The rear end of each rubber track on a small crawler needs a wheel that idles on a fixed 3 mm steel axle. Measured outward from the crawler's middle plane, the track's centre is at 43 mm, the deck's side at 29.5 mm and the face of the axle's end cap at 51.3 mm; the wheel must keep its place between the last two. Along the inside of the track run two rows of guide lugs, their near faces 8.4 mm apart, and the front wheel that carries the same band is 31.6 mm across its rim. At a stall both runs of the track pull forward, 33 N together, and the usual speed is 60 rpm. Household dust and a little grease are to be expected. Production is 60,000 a year.

The wheel only guides the track, so it has a plain rim without teeth. Acetal slides well on steel, and the wheel runs directly on the axle with no bush. The bore has 0.2 mm of play. It bears over 14 mm, from 6 mm inside the track's centre to 8 mm outside it, so the pull falls within its length: 33 / (3 x 14) = 0.8 MPa.

The hub runs on inward to 29.8 mm, widened there to 4 mm bore, and ends at 51 mm outside. That leaves 0.3 mm at each end and saves a separate spacer.

The rim is 31.6 mm across, to match the front wheel, and 8 mm wide, which leaves the lugs 0.2 mm each side. A 3.2 mm web joins it to the 7 mm hub, with eight holes through it. The mould parts in the middle of the rim, where the rim is highest, so both halves draw cleanly.

CAD program (CadQuery, mm):

```python
"""Rear wheel. z runs outward along the axle; z = 0 is the track's centre, 43 mm from the crawler's middle plane."""

import cadquery as cq
from math import pi, radians, tan

SIDES = (-1, 1)  # the web's inner and outer face. MAIN_OUT and DECK_HALF run from the crawler's middle plane
LEAD_IN = 0.3
PLAY = 0.2
PITCH = 6.5
LARGE_TEETH = 16
LARGE_R = PITCH * LARGE_TEETH / (2 * pi)  # pitch radius
RIM_IN = 0.75
MAIN_OUT = 43
RIM_HALF = 4
WEB_HALF = 1.6
HUB_HALF = 8
HUB_D = 7
WEB_HOLES, WEB_HOLE_R, WEB_HOLE_D, WEB_RING_D = 8, 10, 3.2, 5.2
AXLE_D = 3
DECK_HALF = 29.5


def boss(d, z0, z1, draft):
    """A round boss or pocket: d across at z0, narrowing toward z1."""
    height = abs(z1 - z0)
    cone = cq.Solid.makeCone(d / 2, d / 2 - height * tan(radians(draft)), height, cq.Vector(0, 0, z0), cq.Vector(0, 0, z1 - z0))
    return cq.Workplane(obj=cone)


def bore(d, z0, z1):
    """A plain cored hole from z0 to z1."""
    return cq.Workplane("XY", origin=(0, 0, z0)).circle(d / 2).extrude(z1 - z0)


def both_ways(half):
    """A profile that goes on as its own mirror image in the second coordinate."""
    return half + [(u, -v) for u, v in half[::-1] if v]


def wheel_section(pitch_r, shoulder_r):
    """From the hub's shoulder over the dished web to the middle of the rim."""
    rim = pitch_r - RIM_IN
    return [(shoulder_r, RIM_HALF), (shoulder_r + 0.4, WEB_HALF), (rim - 1.9, WEB_HALF), (rim - 1.3, RIM_HALF), (rim - 0.3, RIM_HALF), (rim - 0.05, RIM_HALF - 0.3), (rim, 0)]


def hub_end(d, z):
    way = 1 if z > 0 else -1
    return [(0, z), (d / 2 - 0.1 - LEAD_IN, z), (d / 2 - 0.1, z - way * LEAD_IN), (d / 2, way * RIM_HALF)]


def web_holes():
    hole = bore(WEB_HOLE_D, -WEB_HALF, WEB_HALF)
    for way in SIDES:
        hole = hole.union(boss(WEB_RING_D, way * (WEB_HALF + 0.1), way * (WEB_HALF - 0.9), draft=10))
    return cq.Workplane("XY").polarArray(WEB_HOLE_R, 0, 360, WEB_HOLES).eachpoint(lambda loc: hole.val().moved(loc))


inner = DECK_HALF + 0.3 - MAIN_OUT
profile = hub_end(HUB_D, HUB_HALF) + both_ways(wheel_section(LARGE_R, HUB_D / 2 + 1)) + hub_end(HUB_D, inner)[::-1]
wheel = (
    cq.Workplane("XZ")
    .polyline(profile)
    .close()
    .revolve(360, (0, 0, 0), (0, 1, 0))
    .cut(web_holes())
    .cut(bore(AXLE_D + PLAY, inner, HUB_HALF))
    .cut(boss(AXLE_D + 1, inner, -6, draft=2))
)

result = wheel
```
